- Job: carries a robot arm's foot 75 mm above an aluminium deck. Datum: deck top and the arm's vertical axis.
- Below: the deck, 10 mm thick, has four countersunk M8 clearance holes on a 132 mm circle at 0°, 90°, 180° and 270°, and two 6 mm dowel holes on the same circle at 45° and 225°. M8 × 25 screws come from below.
- Above: the foot's flange is 158 mm across and 12 mm thick, with M8 clearance holes on a 132 mm circle at 45°, 135°, 225° and 315°, and 6 mm dowel holes at 90° and 270°. M8 × 30 screws come from above.
- Load: 204 N m of tilt in any direction, 204 N m about the axis, and 30 kg of weight.
- Indoors, wiped daily. 50 a year.

Tilt and weight pass straight down, so a plain ring does the job. It is turned from 6061 and anodised, 158 mm outside to match the foot and 75 mm high. The 110 mm bore takes out 1.9 kg and leaves a 24 mm wall, with the 132 mm hole circle near its middle.

Bending stress is under 1 MPa: 204 N m over a section modulus of 296,000 mm³. The screws matter more. Each sees at most 204 / 0.132 = 1.5 kN, small for an M8.

The threads are 24 mm deep on top and 21 mm below, so both screw lengths end short of the bottom. Upper and lower screws are 45° apart, and every dowel lies between two screws of its own face. The dowels are pressed in here, 11 mm holes for 8 mm of pin, and slide into deck and foot. Half-millimetre chamfers break the outer edges.

The model, in FreeCAD:

```python
"""Riser."""

import math
import FreeCAD as App
import Part
from FreeCAD import Vector

LEAD_IN = 0.5
PIN_TIGHT = 0.03
BASE_PIN_D, BASE_PIN_HOLE = 6, 11  # dowels that clock the arm's parts and place its foot
RISER_D, RISER_BORE, RISER_H = 158, 110, 75
FOOT_PCD = 132


def polar(radius, angle):
    return radius * math.cos(math.radians(angle)), radius * math.sin(math.radians(angle))


def circle_of(pcd, count, start=0.0):
    return [polar(pcd / 2, start + k * 360 / count) for k in range(count)]


def on_top(points, z):
    return [(Vector(x, y, z), Vector(0, 0, -1)) for x, y in points]


def underneath(points, z):
    return [(Vector(x, y, z), Vector(0, 0, 1)) for x, y in points]


def drill(places, d, depth):
    return [Part.makeCylinder(d / 2, depth, point, direction) for point, direction in places]


def ream(places):
    """A dowel is pressed into one piece, and slides into the other."""
    return drill(places, BASE_PIN_D - PIN_TIGHT, BASE_PIN_HOLE)


RISER_PINS, FOOT_PINS = circle_of(FOOT_PCD, 2, 45), circle_of(FOOT_PCD, 2, 90)

section = Part.makePolygon([
    Vector(RISER_BORE / 2, 0, 0),
    Vector(RISER_D / 2 - LEAD_IN, 0, 0),
    Vector(RISER_D / 2, 0, LEAD_IN),
    Vector(RISER_D / 2, 0, RISER_H - LEAD_IN),
    Vector(RISER_D / 2 - LEAD_IN, 0, RISER_H),
    Vector(RISER_BORE / 2, 0, RISER_H),
    Vector(RISER_BORE / 2, 0, 0),
])
riser = Part.Face(section).revolve(Vector(0, 0, 0), Vector(0, 0, 1), 360)

holes = drill(on_top(circle_of(FOOT_PCD, 4, 45), RISER_H), 8, 24)
holes += drill(underneath(circle_of(FOOT_PCD, 4), 0), 8, 21)
holes += ream(underneath(RISER_PINS, 0) + on_top(FOOT_PINS, RISER_H))
riser = riser.cut(Part.makeCompound(holes))

result = riser
Part.show(result)
```
